Design the anticlockwise propeller, seen from above, of a small indoor quadcopter. It is pushed onto a plain 1.0 mm steel motor shaft that stands 4.1 mm out of the motor housing, and it has to hold there by itself. It should lift 16.5 g in hover and 27 g at 26,500 rpm, for no more than 1.4 mN m. The next rotor's axis is 76 mm away. On the outer side a guard strut stands 33 mm from the axis at blade height, and a bump can push it about 4 mm closer. Blades will hit curtains, furniture and sometimes fingers. Each aircraft carries two, so 200,000 are needed a year.

Knocks and fingers decide the material: PP is light, bends and seldom breaks. The propeller is injection-moulded in one piece.

With the strut as close as 29 mm in a bump, the blades stop at 27.5 mm, a diameter of 55 mm. The chord peaks at 9 mm some 16 mm out, and the pitch falls from about 21 degrees near the hub to 8 at the tip, as the speed rises. Thickness is 0.8 to 1.1 mm. At 26,500 rpm (2,775 rad/s) a 0.14 g blade with its centre of mass 14 mm out pulls with 0.00014 x 0.014 x 2,775² = 15 N, roughly 4.5 MPa at its root, which PP carries easily. Thrust and torque remain estimates until tested.

The hub is 4.2 mm across. Its blind bore takes 3.4 mm of shaft and leaves 0.7 mm above the housing. Four flat lands, 0.95 mm apart, grip the shaft, and the bore is relieved to 1.06 mm between them. The plastic has somewhere to go, so the press fit strains the hub less than a full round bore would.

The model, in CadQuery:

```python
"""Propeller B, the anticlockwise one. Its origin lies on the axis at the underside of the hub, 0.7 mm above the motor housing, with +z up.
MOTOR_Z and PROP_Z are heights of the motor's and the hub's undersides above the ground on which the aircraft stands."""

import math

import cadquery as cq

LEAD_IN = 0.3
MOTOR_L = 20
SHAFT_L = 6
MOTOR_Z = 21.3
PROP_Z = 43.9
PROP_BORE, PROP_RELIEF, PROP_LANDS = 0.95, 1.06, 4  # across its lands and between them
HUB_D, HUB_H, HUB_NECK_D, HUB_NECK_H, BLADE_Z = 4.2, 5.3, 3.2, 1.2, 2.7
BLADE_ROWS = [(1.2, 2.6, 20, 1.1), (5, 5.8, 21, 1), (10, 8.6, 18, 0.9), (16, 9, 14, 0.8), (22, 7.4, 11, 0.8), (26, 4.8, 9, 0.8), (27.5, 2.4, 8, 0.8)]
CAMBER = 0.04  # of the chord


def camber_line(row, sense):
    """Trailing edge, crest and leading edge of a blade section, as (y, z)."""
    _, chord, pitch, thickness = row
    half = (chord - thickness) / 2
    points = [(-half, -CAMBER * chord / 2), (0, CAMBER * chord / 2), (half, -CAMBER * chord / 2)]
    c, s = math.cos(math.radians(pitch)), math.sin(math.radians(pitch))
    return [(sense * (x * c - y * s), BLADE_Z + x * s + y * c) for x, y in points]


sense = 1

sections = []
for row in BLADE_ROWS:
    trailing, crest, leading = camber_line(row, sense)
    section = cq.Workplane("YZ", origin=(row[0], 0, 0)).moveTo(*trailing).threePointArc(crest, leading).offset2D(row[3] / 2)
    sections.append(section.val())
blade = cq.Workplane(obj=cq.Solid.makeLoft(sections))

hub, neck = HUB_D / 2, HUB_NECK_D / 2
prop = (
    cq.Workplane("XZ")
    .polyline([(0, 0), (neck, 0), (neck, HUB_NECK_H - 0.4), (hub, HUB_NECK_H), (hub, HUB_H - 1.3), (hub - 0.05, HUB_H - 0.4), (hub - 0.45, HUB_H), (0, HUB_H)])
    .close()
    .revolve(360, (0, 0, 0), (0, 1, 0))
    .union(blade)
    .union(blade.rotate((0, 0, 0), (0, 0, 1), 180))
)

bore_depth = MOTOR_Z + MOTOR_L + SHAFT_L - PROP_Z
lands = cq.Workplane("XY").polygon(PROP_LANDS, PROP_BORE / math.cos(math.pi / PROP_LANDS)).extrude(bore_depth)
bore = cq.Workplane("XY").circle(PROP_RELIEF / 2).extrude(bore_depth).intersect(lands)
lead_in = cq.Workplane(obj=cq.Solid.makeCone(PROP_RELIEF / 2 + LEAD_IN, PROP_RELIEF / 2 - 0.1, LEAD_IN + 0.1))

result = prop.cut(bore).cut(lead_in)
```
